- The floor that a tow tractor's rider stands on. It sinks 7 mm under the rider so that a sensor knows someone is aboard.
- Datum: the middle of an opening in the deck, 355 mm long and 444 wide. The deck is 6 mm thick.
- Springs push the plate up against the deck's underside from below.
- Four steel guide pins hang from it, at 70 mm fore and aft and 80 mm to each side. Their spigots are 12 mm across and 6 mm long. Their shoulders land on the floor pan after 7 mm and carry the rider.
- An inductive sensor under the middle trips once the plate has sunk 3.5 mm.
- A 6 mm rubber mat is glued on top, inside the opening.
- Room under the deck: 233 mm forward, 213 back, 283 to each side.
- Load: 1,000 N anywhere on the mat. 150 a year.

An inductive sensor wants steel, and so do welded pins: S235, laser-cut flat.

The plate is 379 × 468 mm, so it laps 12 mm under the deck all round. The lap is its upper stop. It also holds the far side down when the rider stands at an edge. The plate then tilts, but its middle still sinks 5 mm, more than the sensor's 3.5.

Take 1,000 N at a side edge, 142 mm outside the pins. Through the pin holes the section is 355 × 8 mm, which gives 37 MPa, and a corner comes to little more. A 5 mm plate would hold too, but would sag four times as much.

The 12.2 mm holes go right through. The spigots fill 6 of the 8 mm, and the rest takes a plug weld under the mat.

The model, in CadQuery:

```python
"""Tread plate. x runs forward, y to the left; the opening's middle is at x = 219.5, y = 0, and the plate's underside at z = 0."""

import cadquery as cq

TREAD_X = (42, 397)
TREAD_HALF = 222
TREAD_LAP = 12
TREAD_T = 8
TREAD_MID = sum(TREAD_X) / 2
TREAD_SPIGOT = (12, 6)

result = (
    cq.Workplane("XY", origin=(TREAD_MID, 0, 0))
    .rect(TREAD_X[1] - TREAD_X[0] + 2 * TREAD_LAP, 2 * (TREAD_HALF + TREAD_LAP))
    .extrude(TREAD_T)
    .edges("|Z")
    .fillet(10)
    .cut(
        cq.Workplane("XY", origin=(TREAD_MID, 0, 0))
        .rarray(140, 160, 2, 2)  # near the middle, so that it sinks too when a rider at an edge tilts the tread
        .circle((TREAD_SPIGOT[0] + 0.2) / 2)
        .extrude(TREAD_T)
    )
)
```
